This part takes the thrust of a 14 mm lead screw that pushes a glider's battery to and fro, in a dry hull. The screw runs in two 6000 bearings, 26 mm outside and 8 mm wide each, side by side, and goes on aft through the block. A cover with four M3 screws, spaced 20 mm across and 28 mm in height, closes the front. The block stands on a 5 mm aluminium bracket 25 mm below the screw's axis, with two M4 threads 18 mm either side of it, reached from above. With the motor at its peak the thrust is 1,400 N, either way. Twenty are needed a year.

Thrust comes from both sides, so the outer rings must be trapped. I bore a 26 mm seat exactly 16 mm deep, for both bearings, and leave a 4 mm shoulder with a 22 mm hole. The shoulder holds the rings aft, the cover holds them forward, and the screw passes with 4 mm to spare all round. Each bearing may be up to 0.12 mm narrower than its 8 mm, so the pair could slide by 0.24 mm whenever the thrust turns. A shim ring under the cover, 26 mm outside and 22 mm inside, must fill the gap measured at assembly.

That makes the block 20 mm thick, which the foot needs too. 1,400 N at 25 mm height tips it over a 10 mm heel: 3,500 N, or 1,750 N in each M4 bolt, about 200 MPa. A thinner foot would raise this in proportion.

The bolts run down through the full 45 mm height, 2.75 mm clear of the seat. Seat and foot are milled in one set-up from 6061-T6, so the screw runs parallel to the bracket. The cover's threads are 8 mm deep.

The part in CadQuery (millimetres):

```python
"""Bearing block. The origin lies on the screw's axis at the block's front face; z runs aft and y up."""

import cadquery as cq


def grid(across, high, about=(0, 0)):
    return [(about[0] + u * across / 2, about[1] + v * high / 2) for u in (-1, 1) for v in (-1, 1)]


PITCH = {3: 0.5, 4: 0.7, 5: 0.8, 6: 1, 8: 1.25, 10: 1.5}
CLEAR = {3: 3.4, 4: 4.5, 5: 5.5, 6: 6.6, 8: 9}
BEAM_W = 40
CARRIAGE_TOP = BEAM_W / 2 + 16
BRACKET_T = 5
DECK = CARRIAGE_TOP + BRACKET_T
SCREW_Z = 66
SCREW_CLEARANCE = 22
BLOCK_W, BLOCK_H, BLOCK_BOLT_Y = 46, 45, 18
SCREW_BEARING = (10, 26, 8)  # 6000
BLOCK_T = 20
BEARING_COVER_SCREWS = grid(20, 28)


def tapped(d, depth, pitch=None):
    """A blind thread with its deeper core hole."""
    pitch = pitch or PITCH[d]
    core = round(d - pitch + 0.01, 1)
    core_depth = depth + round(1.7 * pitch, 1)
    return (
        cq.Workplane("XZ")
        .polyline([
            (0, 0),
            (d / 2, 0),
            (d / 2, depth),
            (core / 2, depth),
            (core / 2, core_depth),
            (0, core_depth + 0.3 * core),
        ])
        .close()
        .revolve(360, (0, 0, 0), (0, 1, 0))
    )


def pedestal(thickness):
    """A block about the lead screw's axis, bolted down from above."""
    return (
        cq.Workplane("XY", origin=(0, DECK - SCREW_Z, 0))
        .box(BLOCK_W, BLOCK_H, thickness, centered=(True, False, False))
        .faces(">Y")
        .workplane(origin=(0, 0, thickness / 2))
        .pushPoints([(-BLOCK_BOLT_Y, 0), (BLOCK_BOLT_Y, 0)])
        .hole(CLEAR[4])
    )


# A flat-bottomed recess with a lead-in.
block = (
    pedestal(BLOCK_T)
    .faces("<Z")
    .workplane(origin=(0, 0, 0))
    .cboreHole(SCREW_CLEARANCE, SCREW_BEARING[1], 2 * SCREW_BEARING[2])
    .faces("<Z")
    .edges("%CIRCLE")
    .chamfer(0.3)
)

for x, y in BEARING_COVER_SCREWS:
    block = block.cut(tapped(3, 8).translate((x, y, 0)))

result = block
```
